- Carries two cheeks that back an upright plastic tube, 16 mm across, while a robot lowers it into a seat.
- Datum: the tube's centre line, the face of the bar behind, and the top of the seat block below.
- The tube's centre runs 31 mm in front of the bar. The bar is 60 mm wide, reaches 25 mm to the left of the tube and 35 to the right, seen from the front, and has M5 threads 15 mm to each side, at heights of 7 and 46 mm.
- The two cheeks stand 12 mm apart, and their bevels stop the tube from behind. Each is 19 mm wide, 21 high and 7 thick, with its back 22 mm from the bar. Their M3 threads lie 18 mm to each side, at heights of 18 and 28 mm, and are open only toward the bar.
- Height is free up to 60 mm, where a plate begins.
- The gripper presses with 40 N at most.
- 500 a year.

The cheeks' backs set the thickness: 22 mm. The block is 60 mm wide like the bar, and 53 mm high, which leaves 0.5 mm above the seat block and clears the plate at 60 mm.

It is milled from 6061-T6 and anodised, so a tube that touches it meets a hard, clean face. 40 N is nothing for four M5 screws; position matters, not strength.

A track 12 mm wide and 3 mm deep runs down the front. The cheeks stop an upright tube short of it; one that leans far back sinks in 8 − √(8² − 6²) = 2.7 mm, so it rests on two lines and stays off the floor. A groove 6 mm wide runs along the track's floor.

The M5 heads are sunk 6 mm into the front, above and below the cheeks, so the block comes off with its cheeks on. The cheeks' M3 screws come from behind, with their heads seated 6 mm below the back, so that nothing stands in the tube's way and the block lies flat on the bar.

The model, in CadQuery:

```python
"""Tall guide. Its front looks along -y. The tube's centre line is x = -130, y = -41;
the bar's face is y = -10, and the top of the seat block is z = 378."""

import cadquery as cq

CLEARANCE = {3: 3.4, 5: 5.5}  # ISO 273, medium
COUNTERBORE = {3: 6, 5: 10}


def grid(xs, ys):
    return [(x, y) for x in xs for y in ys]


def both(size):
    return -size, size


FIXTURE_HALF = 155
BAR_W = 60
BAR_T = 20
BLOCK_T = 22
TRACK_X = 130
TALL_GUIDE = (378, 432, BLOCK_T, (385, 424))
BLOCK_SCREWS_X = (115, 145)
TRACK = [(12, 3), (6, 6)]  # width and depth of a guide's track, and of the groove in its floor; both depths are from the block's front
GUIDE_CHEEK_Z = 401
BAR_FACE = cq.Workplane("XZ", origin=(0, -BAR_T / 2, 0))
FRONT = BAR_FACE.workplane(offset=BLOCK_T)
BACK = cq.Workplane("ZX", origin=(0, -BAR_T / 2, 0))

side = -1
z0, z1, t, screws_z = TALL_GUIDE

block = (
    BAR_FACE.center(side * (FIXTURE_HALF - BAR_W / 2), (z0 + z1) / 2)
    .rect(BAR_W, z1 - z0 - 1)
    .extrude(t)
    .edges("|Y")
    .fillet(1)
)

for width, depth in TRACK:
    block = (
        block.copyWorkplane(FRONT)
        .center(side * TRACK_X, (z0 + z1) / 2)
        .rect(width, z1 - z0)
        .cutBlind(-depth)
    )

# Guide cheek screws, with their heads at the bar's face
cheek_x = TRACK[0][0] / 2 + 12
block = (
    block.copyWorkplane(BACK)
    .pushPoints(grid([GUIDE_CHEEK_Z + z for z in both(5)], [side * TRACK_X + x for x in both(cheek_x)]))
    .cboreHole(CLEARANCE[3], COUNTERBORE[3], t - 16)
)

# Fixture block screws, with their heads at the front
block = (
    block.copyWorkplane(FRONT)
    .pushPoints(grid([side * x for x in BLOCK_SCREWS_X], screws_z))
    .cboreHole(CLEARANCE[5], COUNTERBORE[5], 6)
)

result = block
```
